- Carries 625 A from a lead lug in transformer oil up to a brass terminal, and clamps that terminal to a porcelain tube. Datum: the terminal's lower rim; sizes in mm.
- Above: blind hole in the terminal, 3/4-16, full thread from 4.5 to 30, drilled 17.5 to a flat floor at 32.5. The joint is tinned and soldered; the solder melts at 221 °C.
- Below: porcelain bore of 22, which must not be touched. A centring ring with a 19.5 bore sits 78.5 to 80 down.
- 3/4-10 nuts: two from 85.8 to 107.2 down, one that ends as low as 139.7 when the lead clamp stands open.
- Lowest point allowed: 155 down.
- Tension 8.5 kN; fault 15.6 kA for 2 s, starting at 95 °C.
- 20,000 a year.

The fault decides the metal. On the 215 mm² of a 3/4-10 thread it is 73 A/mm² for 2 s, which heats copper by about 75 K to 170 °C. The solder survives; in brass it would melt. Hard-drawn copper also carries the 8.5 kN easily, at 40 MPa.

The stud is turned from 19.05 mm bar, and the middle keeps the bar's surface, so only the ends are machined. It is 175 long and ends 142.5 below datum, which leaves the lowest nut on full thread past the end chamfer.

The lower thread is 62 long and stops just short of the centring ring, which at nominal size therefore sits on plain bar. The upper thread is 24 long, and about 21 of it engages.

Above it, a point 16.5 across and 6 long passes the 17.5 drilled hole and lands flat on its floor. The stud tightens against that floor, which also gives the current a second way across.

The part in CadQuery (millimetres):

```python
"""Stud, terminal end up. z = 0 is its lower end; the brief's datum, the terminal's lower rim, is at z = 142.5."""

import cadquery as cq

STUD_D, STUD_PITCH = 19.05, 2.54
STUD_L = 175
CHAMFER_PER_PITCH = 0.7
POINT_D, POINT_L, POINT_CHAMFER = 16.5, 6, 0.5  # the stud is tightened on this flat point

stud = (
    cq.Workplane("XY")
    .circle(STUD_D / 2)
    .extrude(STUD_L - POINT_L)
    .faces("<Z").edges().chamfer(CHAMFER_PER_PITCH * STUD_PITCH)
    .faces(">Z").edges().chamfer((STUD_D - POINT_D) / 2)
    .faces(">Z").workplane()
    .circle(POINT_D / 2)
    .extrude(POINT_L)
    .faces(">Z").edges().chamfer(POINT_CHAMFER)
)

result = stud
```
